- Worn on the first segment of the index finger, it guides two tendons past it.
- Datum: finger axis along Y, toward the wrist; X to the thumb, Z to the finger's back.
- Fingers of 17 to 21 mm, with a 3 mm foam liner between; the fit must be adjustable.
- Upper tendon, 0.45 mm: passes along Y at Z 22, and presses down with up to 14.5 N.
- Lower tendon: runs through two ceramic eyelets, 2.5 mm in diameter and 2.5 long under their flanges. One flange sits at (12.1, 5.6, -7.4) and looks along (5, 6, 5), with up to 16 N sideways. The other sits at (0, 2, -15.5) and looks along Y.
- Right under the finger, the crease leaves 5 mm along Y.
- Ten a year; sweat and bare skin.

The ring has to spring, so it is printed in PA12 powder with its axis upright: the band then bends along the layers.

A 24 mm bore leaves a 20 mm finger 2 mm for the liner, squeezed by a third. The 1.8 mm band is split on the thumb side with a 7 mm gap. An M3 screw draws the two ears together into a heat-set insert, and closing the gap fully would take 7 / π = 2.2 mm off the diameter. The upper ear's hole is a short slot, because the screw leans as the ring shuts.

The band is 10.5 mm wide on the finger's back and tapers to 4 mm in the crease. The tall upper lug is hollow, with 1 mm walls, and has a 2 mm eye with rounded mouths. Both eyelet seats are 2.7 mm, which leaves room for glue; the side one sits in its own lug on the band's rear edge.

The model, in FreeCAD:

```python
"""Ring A."""

import math

import FreeCAD as App
import Part
from FreeCAD import Vector

SKIN_R = 0.7
M3 = 3
M3_CLEAR = 3.4
INSERT_L, INSERT_OVER = 4, 1  # heat-set nut in the lower ear
EYELET_D = 2.5
EYELET_L = 2.5
GLUE_PLAY, EYELET_BOSS_D = 0.1, 4.6
EYELET_SEAT = EYELET_D + 2 * GLUE_PLAY
SIDE_EYE, SIDE_LUG_L = (Vector(12.1, 5.6, -7.4), Vector(5, 6, 5)), 4.5
RING_WALL, RING_TOP_W, RING_BOTTOM_W = 1.8, 10.5, 4
RING_GAP, RING_EAR_T, RING_EAR_W = 7, 4, 6.6
RING_SLOT = 1.6  # the upper ear's hole is drawn out inward, so that the screw can lean as the ring shuts
EYE_D, EYE_LUG_W, EYE_LUG_L, EYE_BLEND, WAIST_R, LOWER_LUG_W = 2, 7, 7.5, 1.5, 8, 6
EYE_MOUTH_R, LUG_WALL = 0.5, 1  # the upper lug is hollow from inside
RING_A = dict(bore=24, upper_eye=22, lower_eye=15.5, screw=16, split=1, neck=5.6)
LOWER_EYE = (Vector(0, RING_BOTTOM_W / 2, -RING_A["lower_eye"]), Vector(0, 1, 0))
X, Y, Z = Vector(1, 0, 0), Vector(0, 1, 0), Vector(0, 0, 1)


def line(a, b):
    return Part.LineSegment(a, b).toShape()


def arc(centre, radius, a, b):
    """The shorter arc from a to b."""
    middle = centre + ((a + b) * 0.5 - centre).normalize() * radius
    return Part.Arc(a, middle, b).toShape()


def face(edges):
    return Part.Face(Part.Wire(edges))


def cylinder_y(radius, length):
    """A cylinder along Y, centred on the origin."""
    return Part.makeCylinder(radius, length, Vector(0, 0, -length / 2)).rotated(Vector(), X, 90)


def post(width, height):
    """An upright with a round top, whose centre stands at that height."""
    r = width / 2
    a, b, c, d = Vector(-r, 0, 0), Vector(r, 0, 0), Vector(r, height, 0), Vector(-r, height, 0)
    top = Part.Arc(c, Vector(0, height + r, 0), d).toShape()
    return face([line(a, b), line(b, c), top, line(d, a)])


def taper(bore):
    """The ring seen from the side, with its lower lug."""
    outer = bore / 2 + RING_WALL
    x = -outer - 1
    points = [(RING_TOP_W / 2, outer), (-RING_TOP_W / 2, outer), (-RING_BOTTOM_W / 2, -outer), (-RING_BOTTOM_W / 2, -bore),
              (RING_BOTTOM_W / 2, -bore), (RING_BOTTOM_W / 2, -outer)]
    points.append(points[0])
    outline = Part.Face(Part.makePolygon([Vector(x, y, z) for y, z in points]))
    return outline.extrude(X * (2 * (outer + 1)))


def upper_lug(bore, upper_eye, neck):
    """The upper tendon's lug, with a waist and a blended foot sunk in the band."""
    foot_r = bore / 2 + RING_WALL - 0.1
    inner_r = bore / 2 + SKIN_R
    eye_r = EYE_LUG_W / 2
    origin, eye = Vector(), Vector(0, 0, upper_eye)
    waist_x, blend_x = neck / 2 + WAIST_R, neck / 2 + EYE_BLEND
    waist_z = upper_eye - math.sqrt((eye_r + WAIST_R) ** 2 - waist_x ** 2)
    blend_z = math.sqrt((foot_r + EYE_BLEND) ** 2 - blend_x ** 2)
    sides, inner_ends, eye_ends = [], [], []
    for side in (1, -1):
        waist = Vector(side * waist_x, 0, waist_z)
        blend = Vector(side * blend_x, 0, blend_z)
        p0 = Vector(side * EYE_LUG_W, 0, math.sqrt(inner_r ** 2 - EYE_LUG_W ** 2))
        p1 = Vector(side * EYE_LUG_W, 0, math.sqrt(foot_r ** 2 - EYE_LUG_W ** 2))
        p2 = blend * (foot_r / (foot_r + EYE_BLEND))
        p3 = Vector(side * neck / 2, 0, blend_z)
        p4 = Vector(side * neck / 2, 0, waist_z)
        p5 = eye + (waist - eye) * (eye_r / (eye_r + WAIST_R))
        sides.append([line(p0, p1), arc(origin, foot_r, p1, p2), arc(blend, EYE_BLEND, p2, p3),
                      line(p3, p4), arc(waist, WAIST_R, p4, p5)])
        inner_ends.append(p0)
        eye_ends.append(p5)
    top = Part.Arc(eye_ends[0], Vector(0, 0, upper_eye + eye_r), eye_ends[1]).toShape()
    bottom = arc(origin, inner_r, inner_ends[1], inner_ends[0])
    outline = face(sides[0] + [top] + sides[1][::-1] + [bottom])
    return outline.translated(Y * (-EYE_LUG_L / 2)).extrude(Y * EYE_LUG_L)


def eye_hole(length, mouth_r):
    """A tendon's hole along Y, flared at both ends."""
    r, h = EYE_D / 2, length / 2
    a, b, c = Vector(0, -h, 0), Vector(r + mouth_r, -h, 0), Vector(r, mouth_r - h, 0)
    d, e, f = Vector(r, h - mouth_r, 0), Vector(r + mouth_r, h, 0), Vector(0, h, 0)
    section = face([
        line(a, b),
        arc(Vector(r + mouth_r, mouth_r - h, 0), mouth_r, b, c),
        line(c, d),
        arc(Vector(r + mouth_r, h - mouth_r, 0), mouth_r, d, e),
        line(e, f),
        line(f, a),
    ])
    return section.revolve(Vector(), Y, 360)


def ring(bore, upper_eye, lower_eye, screw, split, neck):
    """A split band with a lug for each tendon."""
    outer = bore / 2 + RING_WALL
    lower_lug = post(LOWER_LUG_W, lower_eye).rotated(Vector(), Z, 180)
    lower_lug = lower_lug.translated(Z * -RING_TOP_W).extrude(Z * (2 * RING_TOP_W)).rotated(Vector(), X, 90)
    band = cylinder_y(outer, 2 * RING_TOP_W).fuse(lower_lug).removeSplitter()
    band = band.cut(cylinder_y(bore / 2, 2 * RING_TOP_W + 2))
    band = band.common(taper(bore))
    rims = [e for e in band.Edges
            if e.BoundBox.XLength > 1
            and all(abs(math.hypot(v.X, v.Z) - bore / 2) < 0.01 for v in e.Vertexes)]
    band = band.makeFillet(SKIN_R, rims)

    # both ears
    ear_h = RING_GAP / 2 + RING_EAR_T
    ears = post(RING_EAR_W, screw).rotated(Vector(), Z, -90).translated(Z * (split - ear_h))
    ears = ears.extrude(Z * (2 * ear_h)).cut(cylinder_y(bore / 2 + 1.2 * SKIN_R, RING_TOP_W))
    body = band.fuse(upper_lug(bore, upper_eye, neck)).removeSplitter()
    body = body.fuse(ears).removeSplitter()
    body = body.cut(Part.makeBox(2 * screw, 2 * RING_TOP_W, RING_GAP, Vector(0, -RING_TOP_W, split - RING_GAP / 2)))

    hollow_x, hollow_y = neck - 2 * LUG_WALL, EYE_LUG_L - 2 * LUG_WALL
    hollow = Part.makeBox(hollow_x, hollow_y, upper_eye - EYE_D / 2 - LUG_WALL, Vector(-hollow_x / 2, -hollow_y / 2, 0))
    hollow = hollow.makeFillet(LUG_WALL, [e for e in hollow.Edges if e.BoundBox.ZLength > 1])
    body = body.cut(hollow)

    r = M3_CLEAR / 2
    a, b = Vector(screw - RING_SLOT, -r, split), Vector(screw, -r, split)
    c, d = Vector(screw, r, split), Vector(screw - RING_SLOT, r, split)
    slot = face([
        line(a, b),
        Part.Arc(b, Vector(screw + r, 0, split), c).toShape(),
        line(c, d),
        Part.Arc(d, Vector(screw - RING_SLOT - r, 0, split), a).toShape(),
    ])
    body = body.cut(slot.extrude(Z * outer))
    body = body.cut(Part.makeCylinder((M3 + INSERT_OVER) / 2, INSERT_L, Vector(screw, 0, split - ear_h)))
    return body.cut(eye_hole(EYE_LUG_L, EYE_MOUTH_R).translated(Z * upper_eye))


eye_at, eye_dir = SIDE_EYE
eye_x = Y.cross(eye_dir)
side_eye = App.Placement(eye_at, App.Rotation(eye_x, eye_dir.cross(eye_x), eye_dir, "ZXY"))

# the lug under the lower ear, on the band's rear edge
lug = post(EYELET_BOSS_D, SIDE_LUG_L).translated(Vector(0, -SIDE_LUG_L, -EYELET_L)).extrude(Z * EYELET_L)
lug = lug.transformed(side_eye.toMatrix())
lug = lug.cut(cylinder_y(RING_A["bore"] / 2 + GLUE_PLAY, RING_EAR_W))
part = ring(**RING_A).fuse(lug).removeSplitter()

# the nut's seat and its way in stay clear of the lug
nut = Vector(RING_A["screw"], 0, RING_A["split"] - RING_GAP / 2 - RING_EAR_T)
part = part.cut(Part.makeCylinder((M3 + INSERT_OVER) / 2, INSERT_L, nut))
part = part.cut(Part.makeCylinder(M3 / 2 + INSERT_OVER, INSERT_L, nut - Z * INSERT_L))

# seats of the eyelets
for at, toward in (SIDE_EYE, LOWER_EYE):
    part = part.cut(Part.makeCylinder(EYELET_SEAT / 2, EYELET_L, at, toward * -1))

# the lower eye opens out ahead of its eyelet
part = part.cut(Part.makeCone(EYELET_SEAT / 2 + EYE_MOUTH_R, EYELET_SEAT / 2, RING_BOTTOM_W - EYELET_L,
                              LOWER_EYE[0] - Y * RING_BOTTOM_W, Y))

result = part.removeSplitter()
Part.show(result)
```
